The stator of a small eight-pole motor is a toothed star, wound from outside, inside a separate ring that closes the magnetic path. Design one sheet of that ring. Centre the datum on the motor's axis.

- The ring is 36.75 mm high and made of 105 sheets, like the star.
- Star: twelve teeth at 30°, each 2.4 mm wide, ending at radius 16.705 mm.
- Coil bobbins: flat outer flanges, 8.1 mm wide, at 16.35 mm from the axis, one on each tooth.
- Frame: aluminium, bored 36.00 mm. It must still grip the ring when both are 70 K warmer.
- The wound star is pushed in along the axis while the ring is hot.
- The field reverses at up to 300 Hz. Peak torque is 0.955 N m.

That makes 3.15 million sheets a year.

With flux reversing at 300 Hz, a solid ring would heat itself, so each sheet is 0.35 mm electrical steel. At three million a year a carbide die is the obvious tool, and it can hold the fits without grinding.

The outside is 36.06 mm. Over 70 K the aluminium frame outgrows the ring by 36 × 11×10⁻⁶ × 70 = 0.03 mm, which leaves half of the 0.06 mm interference.

The bore has twelve flats at 16.4 mm, one behind each bobbin, with 0.05 mm to spare. A notch in each flat takes the tooth's end. It is 2.45 mm wide, so the tooth slides in, and its floor at 16.70 mm gives a light shrink on the tips.

Steel behind the notch is 1.33 mm thick. In the corners between flats, rounded to 0.8 mm, it falls to about 1.1 mm. That is less than half a tooth's width, so these spots saturate before the teeth do. I accept this for the winding room.

CAD program (build123d, mm):

```python
"""Yoke lamination."""

from build123d import *

STATOR_D = 36
STATOR_BORE = 21
TOOTH_W = 2.4
TEETH = 12
YOKE_FLAT, YOKE_CORNER_R, TOOTH_TIP, TIP_PLAY = 16.4, 0.8, 16.7, 0.05  # each tooth is keyed in a notch of the yoke
FRAME_SHRINK = 0.06
SHEET_T = 0.35


def teeth(tip, width):
    root = STATOR_BORE / 2
    with BuildSketch() as section:
        with PolarLocations((root + tip) / 2, TEETH):
            Rectangle(tip - root, width)
    return section.sketch


with BuildSketch() as bore:
    RegularPolygon(YOKE_FLAT, TEETH, major_radius=False, rotation=180 / TEETH)
    fillet(bore.vertices(), YOKE_CORNER_R)
    add(teeth(TOOTH_TIP, TOOTH_W + TIP_PLAY))
with BuildPart() as yoke:
    with BuildSketch():
        Circle((STATOR_D + FRAME_SHRINK) / 2)
        add(bore.sketch, mode=Mode.SUBTRACT)
    extrude(amount=SHEET_T)

result = yoke.part
```
